This is the top flange of a filter box that is drawn up under the trough of a safety cabinet. Used air comes down through it and filtered air goes back up, and the two must not mix.

Depths count from the cabinet's back, widths from its middle.
- The trough's openings are 63 to 142 mm (filtered air) and 210 to 400 mm (used air), each 1,172 mm wide.
- The gasket between trough and flange is squeezed from 6 to 4 mm.
- M6 screws stand in three rows at 46, 176 and 424 mm, six to a row, 216 mm apart. The rear row comes from below into threads in the trough. The other two come from above through the trough. All are set in thread sealant, which locks them and closes their holes.
- The box's outer faces at the top are at 60 and 410 mm, and 600 mm to each side. The stand's faces touch its ends there.

Box and cassettes weigh about 49 kg, or 27 N a screw, besides the gasket's force. Knees need the space ahead of 498 mm. Yearly need: 300.

The flange has to press a soft gasket evenly between screws 216 mm apart. I make it from 3 mm DC01 steel, which is eight times as stiff in bending as 1.5 mm sheet. It is laser-cut, kept flat, welded to the box and powder-coated.

It measures 400 x 1,200 mm. At back and front it reaches 25 mm beyond the box, which puts the outer screws' centres 14 mm from the box's walls. At the ends the stand leaves no room for a flange, so it stops flush there and seals on a 14 mm land beside the openings.

The 68 mm web between the openings is the critical seal, since a leak across it bypasses the filters. It therefore has its own row of screws along the middle. These screws lead from used air into filtered air, so the sealant in their threads is part of this seal.

The rear row has 6.6 mm clearance holes. The twelve others are 8.7 mm, for press-in M6 nuts, because their screws arrive from above.

CAD program (OpenSCAD, mm):

```openscad
// Box rim.

$fn = 96;

PLATE = 3;
CHAMBER = 600;
WALL_X = 145;
BOX_BACK = 60;
BOX_FRONT = 410;
AIR_WAYS = [[63, WALL_X - 3], [210, 400]];  // clean air up, used air down
CLEAR = 6.6;   // M6 clearance hole
CLINCH = 8.7;  // M6 clinch nut hole
RIM_ROW = [for (n = [0:5]) 216 * (n - 2.5)];
RIM_SCREWS = [for (y = RIM_ROW) [BOX_BACK - 14, y]];
TROUGH_SCREWS = [
    for (x = [(AIR_WAYS[0][1] + AIR_WAYS[1][0]) / 2, BOX_FRONT + 14], y = RIM_ROW) [x, y]
];

module rounded_rectangle(width, height, r) {
    offset(r = r)
        square([width - 2 * r, height - 2 * r], center = true);
}

module pierce(places, d) {
    for (place = places)
        translate(place)
            circle(d = d);
}

// The two openings between trough and filter box.
module air_ways() {
    for (way = AIR_WAYS)
        translate([(way[0] + way[1]) / 2, 0])
            rounded_rectangle(way[1] - way[0], 2 * CHAMBER - 28, 5);
}

linear_extrude(height = PLATE)
    difference() {
        translate([(BOX_BACK + BOX_FRONT) / 2, 0])
            rounded_rectangle(BOX_FRONT - BOX_BACK + 50, 2 * CHAMBER, 5);
        air_ways();
        pierce(RIM_SCREWS, CLEAR);
        pierce(TROUGH_SCREWS, CLINCH);
    }
```
